This is the foot of a pendulum in a vibration isolation table, 600 a year: a tube of 50.8 mm outside and 48.66 mm inside diameter stands on it with 1.94 kN, and three wires 120° apart hold it up. The wires come down from a 127 mm circle, 305 mm higher, to an 84 mm circle under heavy instruments, and for light ones the user must be able to shift them in to 71.4 mm; each ends in an M5 stud that needs a 5.3 mm passage and is clamped between 10 mm washers about square to the wire. A 6 mm air hose fixed below rises through the middle and must stay free as the pendulum sways by up to 6 mm, and at rest nothing may reach beyond 49 mm from the axis.

The wires lean by atan(21.5/305) = 4.0°. The flange is turned as a shallow cone of that angle on both faces, so that washers lie square to the wires, within 1.2°, anywhere along their travel.

Three radial slots, 5.3 mm wide, let the studs slide. Their ends are the stops for the two circles, so the user has nothing to measure. At the outer end a washer reaches 47 mm from the axis, and the 97 mm flange reaches past it.

The tube stands on a 52 mm shoulder and is centred by a 48.4 mm spigot, 10 mm long. The wires pull 16 mm outside the shoulder: 1940 N x 16 mm = 31 N m, which on a ring π x 52 mm long and 8 mm thick averages 18 MPa. Aluminium 6061-T6 carries that easily.

The 40 mm bore leaves 17 mm round the hose. The body is turned from thick tube, and the slots are milled.

The model, in CadQuery:

```python
"""Angle plate. Foot of the pendulum. Its flange is dished square to the wires; with their locknuts slackened, they slide in its slots to set the frequency."""

import math
import cadquery as cq

PISTON_TOP = 690
WIRE_H = 305
UPPER_CIRCLE = 127
LOWER_CIRCLE = 84
PIVOT_H = 343
SOFT_CIRCLE = 71.4  # the wires slide in to this circle for light loads: 0.59 Hz under the empty top, 0.48 with 100 kg
WIRE_ANGLES = (25, 145, 265)
WIRE_FOOT = PISTON_TOP - PIVOT_H
WIRE_LEAN = math.degrees(math.atan2((UPPER_CIRCLE - LOWER_CIRCLE) / 2, WIRE_H))
TERMINAL_HOLE = 5.3
TUBE_D, TUBE_T, SPIGOT_L = 50.8, 1.07, 10
SPIGOT_D = TUBE_D - 2 * TUBE_T - 0.3
ANGLE_D, ANGLE_BORE, ANGLE_T = 97, 40, 8
TUBE_Z = WIRE_FOOT + 2


def wire_slots():
    """Three radial slots, whose ends stop the leaning studs on the two circles."""
    inner, outer = SOFT_CIRCLE / 2 - ANGLE_T * math.tan(math.radians(WIRE_LEAN)), LOWER_CIRCLE / 2
    return (
        cq.Workplane("XY")
        .polarArray((inner + outer) / 2, WIRE_ANGLES[0], 360, len(WIRE_ANGLES))
        .slot2D(outer - inner + TERMINAL_HOLE, TERMINAL_HOLE)
        .extrude(2 * ANGLE_T, both=True)
    )


slope, spigot, shoulder, seat = math.tan(math.radians(WIRE_LEAN)), SPIGOT_D / 2, TUBE_D / 2 + 0.6, TUBE_Z - WIRE_FOOT
upper = [(r, (LOWER_CIRCLE / 2 - r) * slope) for r in (ANGLE_D / 2, shoulder)]
lower = [(r, (LOWER_CIRCLE / 2 - r) * slope - ANGLE_T * math.hypot(1, slope)) for r in (ANGLE_BORE / 2, ANGLE_D / 2)]
foot = (
    cq.Workplane("XZ")
    .polyline([
        *lower,
        *upper,
        (shoulder, seat),
        (spigot, seat),
        (spigot, seat + SPIGOT_L - 1),
        (spigot - 0.5, seat + SPIGOT_L),
        (ANGLE_BORE / 2, seat + SPIGOT_L),
    ])
    .close()
    .revolve(360, (0, 0, 0), (0, 1, 0))
    .faces("<Z")
    .edges(cq.selectors.RadiusNthSelector(0))
    .fillet(2)
    .cut(wire_slots())
)

result = foot
```
